The lid closes a connector box that rides on a fast carriage, and it takes the pull of three trailing cables. The box's rim is 88 × 62 mm, with M3 threads at ±39.5 and ±26.5 mm from its middle. Each cable plugs into a bought M17 receptacle with a 25.75 mm square flange, an 11.8 mm spigot and four M3 × 6 screws on a 19.8 mm square; the flange is 2.5 mm thick. Inside, two earth terminals are fixed by M3 × 5 screws through 1.2 mm of terminal and washer, and no screw may come out on the far side. Yearly need: 300.

Threads in the lid itself avoid fourteen loose nuts in a cramped box, so its thickness comes from the screws. The connector screws reach 6 − 2.5 = 3.5 mm in and the earth screws 5 − 1.2 = 3.8 mm. A 4 mm plate holds both without either coming through, and gives M3 seven turns of thread. Thin sheet would need inserts.

It is milled from 6061 flat bar, which also conducts to the earth screws.

The three 12 mm holes are 28 mm apart, leaving 2.25 mm between flanges. Their row lies 4.5 mm above the middle, with the two earth threads over the spaces between connectors, 23 mm up. Four 3.4 mm corner holes clear the lid's screws. The outline matches the box, with 1.5 mm corners, and the outer edge is chamfered by 0.8 mm so that cables don't chafe on it.

CAD program (FreeCAD, mm):

```python
"""Box lid."""

import FreeCAD as App
import Part
from FreeCAD import Vector

CLEAR = {2: 2.4, 3: 3.4, 4: 4.5, 5: 5.5, 6: 6.6, 8: 9}  # clearance holes by thread
LEAD_IN = 0.3
BOX_W = 88
BOX_H = 62
BOX_R = 1.5
LID_T = 4
LID_CHAMFER = 0.8
LID_EDGE = 4.5
SOCKET_PITCH = 28
SOCKET_Z = 4.5
SOCKET_HOLE = 12
SOCKET_SCREWS = 19.8
EARTH_Z = 23


def row(count, pitch):
    """Evenly spaced places about zero."""
    return [(i - (count - 1) / 2) * pitch for i in range(count)]


def both(value):
    return (-value, value)


LID_HOLES = [(x, z) for x in both(BOX_W / 2 - LID_EDGE) for z in both(BOX_H / 2 - LID_EDGE)]
SOCKETS = [(x, SOCKET_Z) for x in row(3, SOCKET_PITCH)]
SOCKET_PATTERN = [(u, v) for u in both(SOCKET_SCREWS / 2) for v in both(SOCKET_SCREWS / 2)]
SOCKET_HOLES = [(x + u, z + v) for x, z in SOCKETS for u, v in SOCKET_PATTERN]
EARTH_HOLES = [(x, EARTH_Z) for x in both(SOCKET_PITCH / 2)]

lid = Part.makeBox(BOX_W, BOX_H, LID_T, Vector(-BOX_W / 2, -BOX_H / 2, 0))
lid = lid.makeFillet(BOX_R, [e for e in lid.Edges if abs(e.CenterOfMass.z - LID_T / 2) < 1e-3])
lid = lid.makeChamfer(LID_CHAMFER, [e for e in lid.Edges if e.CenterOfMass.z > LID_T - 1e-3])

for places, d in ((SOCKETS, SOCKET_HOLE), (LID_HOLES, CLEAR[3]), (SOCKET_HOLES + EARTH_HOLES, 3)):
    for x, y in places:
        lid = lid.cut(Part.makeCylinder(d / 2, LID_T + 2, Vector(x, y, -1)))

# 90 degree countersinks
sink = SOCKET_HOLE / 2 + LEAD_IN
for x, y in SOCKETS:
    lid = lid.cut(Part.makeCone(sink, 0, sink, Vector(x, y, LID_T), Vector(0, 0, -1)))

result = lid
Part.show(result)
```
